- Encloses a laser head and guides its cooling air from a fan at the top to the open foot.
- Datum: beam axis, y to the rear; z up from the nozzle plate's underside.
- Inside stand two heat sinks, 44 mm wide, from y -20.2 to 20.3, and above them a 40 mm square fan whose top is at z 141. A cap closes the top there.
- A shield continues the outline below z 8.
- Behind, a slide rail is held by three M3 screws at x 0, z 40, 70 and 100, which pass into the rear sink.
- On the right an air fitting, 8 mm across its flats and 9.2 mm over its corners, enters at y 10.5, z 112. A plug, 12 mm high and 6.3 mm deep with its latch, enters at y -0.4, z 101 and is undone by hand.
- The head's 5.6 N hangs on the slide rail.
- 500 a year.

The contents need a plain duct, so the shell is a length of aluminium box section, 48 x 44 mm with 1.5 mm walls, sawn to 133 mm. It reaches from the shield at z 8 to the cap at z 141. Inside it is 45 x 41 mm: the sinks fill its width in front and behind, so most of the fan's air goes through the fins.

The back wall is clamped between slide rail and rear sink by the three screws, in 3.4 mm holes. The head's weight thus passes straight through and does not bend the shell.

Both openings are milled in the right side. A 10 mm hole clears the air fitting's hexagon, and a window 11 x 14 mm leaves room to work the plug's latch. At their nearest they are still 2.7 mm apart. Black anodising cuts stray reflections. The section weighs about 95 g, which matters little on the carriage.

The model, in build123d:

```python
"""Head shell. The origin is the middle of its outline at the lower end: y -0.2, z 8 from the brief's datum."""

from build123d import *

CLEAR = {2.5: 2.9, 3: 3.4, 4: 4.5, 5: 5.5}
SHELL_W, SHELL_D, SHELL_WALL, SHELL_R, SHELL_Z, SHELL_L = 48, 44, 1.5, 3, 8, 133
ELBOW_Y, ELBOW_Z, ELBOW_HOLE = 10.5, 112, 10
BENCH_D = 14
SINK_D = 13.3
SHELL_Y = BENCH_D / 2 + SINK_D + SHELL_WALL - SHELL_D / 2  # the rear sink lies on the shell's back
HEAD_SCREWS = (40, 70, 100)
PCB_T = 1.6
PCB_SPACER = 3
DRIVER_Z = 101
DRIVER_TOP = BENCH_D / 2 - PCB_SPACER - PCB_T
PLUG_WINDOW = (11, 14, 2.5)
MICRO_FIT = (12.7, 9.9, 5.6)
DOWN = (Align.CENTER, Align.CENTER, Align.MAX)
Y = Vector(0, 1, 0)
Z = Vector(0, 0, 1)


def at(x, y, z, up=Z, along=None):
    """The place of a piece whose z points along up, and whose x along along."""
    return Plane((x, y, z), x_dir=along, z_dir=up).location


def bore(d, deep):
    Cylinder(d / 2, deep, align=DOWN, mode=Mode.SUBTRACT)


ELBOW_PORT, PLUG_PORT = (ELBOW_Y - SHELL_Y, ELBOW_Z - SHELL_Z), (DRIVER_TOP - MICRO_FIT[2] / 2 - SHELL_Y, DRIVER_Z - SHELL_Z)

with BuildPart() as shell:
    with BuildSketch():
        RectangleRounded(SHELL_W, SHELL_D, SHELL_R)
        RectangleRounded(SHELL_W - 2 * SHELL_WALL, SHELL_D - 2 * SHELL_WALL, SHELL_R - SHELL_WALL, mode=Mode.SUBTRACT)
    extrude(amount=SHELL_L)
    with Locations(*[at(0, SHELL_D / 2, z - SHELL_Z, Y) for z in HEAD_SCREWS]):
        bore(CLEAR[3], SHELL_WALL)
    with BuildSketch(Plane.YZ.offset(SHELL_W / 2)):
        with Locations(ELBOW_PORT):
            Circle(ELBOW_HOLE / 2)
        with Locations(PLUG_PORT):
            RectangleRounded(*PLUG_WINDOW)  # the laser's plug
    extrude(amount=-SHELL_WALL, mode=Mode.SUBTRACT)

result = shell.part
```
